The crawler changes speed by sliding a pair of gears along its worm shaft. This part is the larger gear and carries the smaller one. Positions run aft from the body's rear face, in low gear.

- Shaft: 11.96 mm, with a 4 mm feather key. A shim's face at 1 mm ends the travel.
- Bearing retainer: a fixed ring round the shaft, 48 mm across with a 23 mm bore, from 0 to 4.
- Mate: 18-tooth pinion, module 0.8, 35.2 mm away, at 4.5 to 10.5.
- Smaller gear: 58 teeth, 6 mm wide, 20 mm bore, pressed on at 18.7.
- Shift shoe: 8 mm round, centred at 14.6; its end comes within 12.5 mm of the shaft's axis.
- Travel: 13 mm aft, into high gear. Coming back, the teeth must find their mesh while the motor stands free.

Peak torque is 2.8 N m. The housing leaves a radius of 29.5 mm. Greased. 120 a year.

The 35.2 mm centre distance gives 2 × 35.2 / 0.8 - 18 = 70 teeth, 57.6 mm over the tips, which clears the housing by 0.7 mm. Tooth load is only 2.8 N m / 28 mm = 100 N, but the tooth ends take knocks at every shift. I hob it in 42CrMo4 and harden it.

The teeth are pointed at 60° on the forward face, the one that enters the pinion. A tooth that meets another head-on then slides aside and turns the free motor.

A 23 mm hub runs back to 18.7, where the smaller gear is pressed onto a 20.04 mm seat. The two gears' faces form the shoe's groove, 8.2 mm wide, so no separate shift ring is needed. The shoe clears the hub by 1 mm.

The bore is 12 mm and ground, with a keyway right through. A short 20 mm hub in front meets the shim.

CAD program (FreeCAD, mm):

```python
"""Low gear."""

import FreeCAD as App
import Part
from FreeCAD import Vector
from math import acos, cos, degrees, radians, sin, tan

UP = Vector(0, 0, 1)
CHANGE_MODULE, CHANGE_W, LOW_TEETH = 0.8, 6, (18, 70)
POINT_ANGLE, POINT_DEPTH = 60, 2.3  # of the pointed tooth ends
SHIFT_GROOVE = 8.2
SHIM_T = 1
LOW_AT = 4.5
HIGH_AT = LOW_AT + CHANGE_W + SHIFT_GROOVE
BACKLASH = 0.08  # times the module


def corners(profile):
    """A turned profile's points (diameter, height, and a chamfer if there is one) as points on XZ."""
    points = [Vector(p[0] / 2, 0, p[1]) for p in profile]
    out = []
    for k, (given, p) in enumerate(zip(profile, points)):
        neighbours = (points[k - 1], points[(k + 1) % len(points)])
        out += [p + (q - p).normalize() * given[2] for q in neighbours] if len(given) > 2 else [p]
    return out


def polygon(points):
    return Part.Face(Part.makePolygon(points + points[:1]))


def polar(r, angle):
    return Vector(r * cos(radians(angle)), r * sin(radians(angle)), 0)


def keyway(width, top, height):
    return Part.makeBox(top, width, height, Vector(0, -width / 2, 0))


def tip_d(module, teeth):
    return module * (teeth + 2)


def root_d(module, teeth):
    return module * (teeth - 2.5)


def tooth_gap(module, teeth):
    """A gap of a 20 degree involute gear, centred on x."""
    pitch_r = module * teeth / 2
    base_r, root_r, out_r = pitch_r * cos(radians(20)), root_d(module, teeth) / 2, pitch_r + 1.05 * module
    involute = lambda r: degrees(tan(acos(base_r / r)) - acos(base_r / r))
    half_gap = lambda r: (90 + degrees(BACKLASH)) / teeth - involute(pitch_r) + involute(r)
    flank = [root_r, (root_r + out_r) / 2, out_r]
    right, left = [[polar(r, hand * half_gap(r)) for r in flank] for hand in (-1, 1)]
    top = Vector(out_r + module / 4, 0, 0)
    edges = [
        Part.Arc(*right).toShape(),
        Part.LineSegment(right[-1], top).toShape(),
        Part.LineSegment(top, left[-1]).toShape(),
        Part.Arc(*reversed(left)).toShape(),
        Part.LineSegment(left[0], right[0]).toShape(),
    ]
    return Part.Face(Part.Wire(edges))


def hob(blank, module, teeth, start, width):
    """Cuts teeth in the blank, one of them on x."""
    gap = tooth_gap(module, teeth).extrude(UP * width).translated(UP * start)
    gaps = [gap.rotated(Vector(), UP, (2 * k + 1) * 180 / teeth) for k in range(teeth)]
    return blank.cut(gaps).removeSplitter()


def point_r(module, teeth):
    """The teeth are pointed from here outward, as far in as their mates reach."""
    return module * (teeth - 2) / 2


def point_teeth(gear, module, teeth, face):
    """Points the teeth of the gear, by a V along each gap of the face that looks down."""
    rise = POINT_DEPTH + 0.2
    half = rise * tan(radians(POINT_ANGLE / 2))
    r, top = point_r(module, teeth), face + POINT_DEPTH
    bottom = top - rise
    side = polygon([Vector(r, 0, top), Vector(r, half, bottom), Vector(r, 0, bottom)])
    inner_end = side.revolve(Vector(r, 0, 0), UP, 180)
    section = polygon([Vector(r, 0, top), Vector(r, half, bottom), Vector(r, -half, bottom)])
    vee = inner_end.fuse(section.extrude(Vector(3 * module, 0, 0)))
    # neighbouring Vs overlap, so every other one is cut at a time
    for first in (1, 3):
        gear = gear.cut([vee.rotated(Vector(), UP, (first + 4 * k) * 180 / teeth) for k in range(teeth // 2)])
    return gear


FEATHER = 4
LOW_TIPS = [tip_d(CHANGE_MODULE, teeth) for teeth in LOW_TEETH]
HIGH_SEAT_D, FEATHER_WAY = 20, (FEATHER + 0.05, 7.8)
LOW_GEAR = [
    (12, SHIM_T, 0.3),
    (20, SHIM_T, 0.4),
    (20, LOW_AT),
    (LOW_TIPS[1], LOW_AT),
    (LOW_TIPS[1], LOW_AT + CHANGE_W),
    (23, LOW_AT + CHANGE_W),
    (23, HIGH_AT),
    (HIGH_SEAT_D + 0.04, HIGH_AT),
    (HIGH_SEAT_D + 0.04, HIGH_AT + CHANGE_W, 0.4),
    (12, HIGH_AT + CHANGE_W, 0.3),
]

gear = polygon(corners(LOW_GEAR)).revolve(Vector(), UP, 360)
gear = hob(gear, CHANGE_MODULE, LOW_TEETH[1], LOW_AT, CHANGE_W)
gear = point_teeth(gear, CHANGE_MODULE, LOW_TEETH[1], LOW_AT)
gear = gear.cut(keyway(*FEATHER_WAY, HIGH_AT + CHANGE_W))

result = gear.removeSplitter()
Part.show(result)
```
